A 200 mm caster wheel runs on two 6001 ball bearings (12 x 28 x 8 mm) whose outer faces lie 44 mm apart, and an M8 bolt passes through it between fork faces 54.3 mm apart; this part fills the space on one side and carries the bearing's inner ring on the bolt. Only the inner ring, 17 mm across at its face, may be touched, and a spacer already fills the 28 mm between the two bearings. A threshold puts 3 kN on the wheel, half of it on each side, floors are wet-cleaned, wheel and side pieces must go into the fork as one stack, and 80 are needed a year.

Two of these and the 44 mm hub must slip between faces 54.3 mm apart, so each flange is 5 mm long: the stack is 54, with 0.3 to spare.

I turn it from 303 stainless bar. It machines freely, and stands wet floors without a coating that would spoil the fit.

The 16 mm flange bears on the inner ring alone and stays clear of the seal. A pilot of 11.98 mm enters the 12 mm bearing bore, so the collar stays in place while the wheel goes in. The pilot is 7 mm long in an 8 mm bearing, so it never touches the spacer, and the clamping force runs through the rings. Half the blow, 1.5 kN, presses on the bolt over 8 x 7 mm, which is 27 MPa.

The 8.2 mm bore clears the M8 bolt, and 0.5 mm lead-ins at both ends help it through.

The model, in FreeCAD:

```python
"""Axle collar."""

import FreeCAD as App
import Part
from FreeCAD import Vector

LEAD_IN = 0.5
BEARINGS = {"6001": (12, 28, 8)}
AXLE_HOLE = 8.2
PILOT_D = BEARINGS["6001"][0]
AXLE_SLEEVES = {"Axle collar": [(8, -5), (8, 0), (PILOT_D / 2 - 0.01, 0), (PILOT_D / 2 - 0.01, 6.5), (PILOT_D / 2 - LEAD_IN, 7)]}  # its pilot stays in the bearing while the wheel goes in


def turned(profile):
    """Feature: a profile of (radius, z) revolved about Z."""
    points = [Vector(r, 0, z) for r, z in profile]
    face = Part.Face(Part.makePolygon(points + points[:1]))
    return face.revolve(Vector(0, 0, 0), Vector(0, 0, 1), 360)


def bored(outside, bore, lead=LEAD_IN):
    """The section of a turned piece whose bore has a lead-in at each end."""
    r, low, high = bore / 2, outside[0][1], outside[-1][1]
    return [(r, low + lead), (r + lead, low), *outside, (r + lead, high), (r, high - lead)]


name = "Axle collar"

result = turned(bored(AXLE_SLEEVES[name], AXLE_HOLE))
Part.show(result)
```
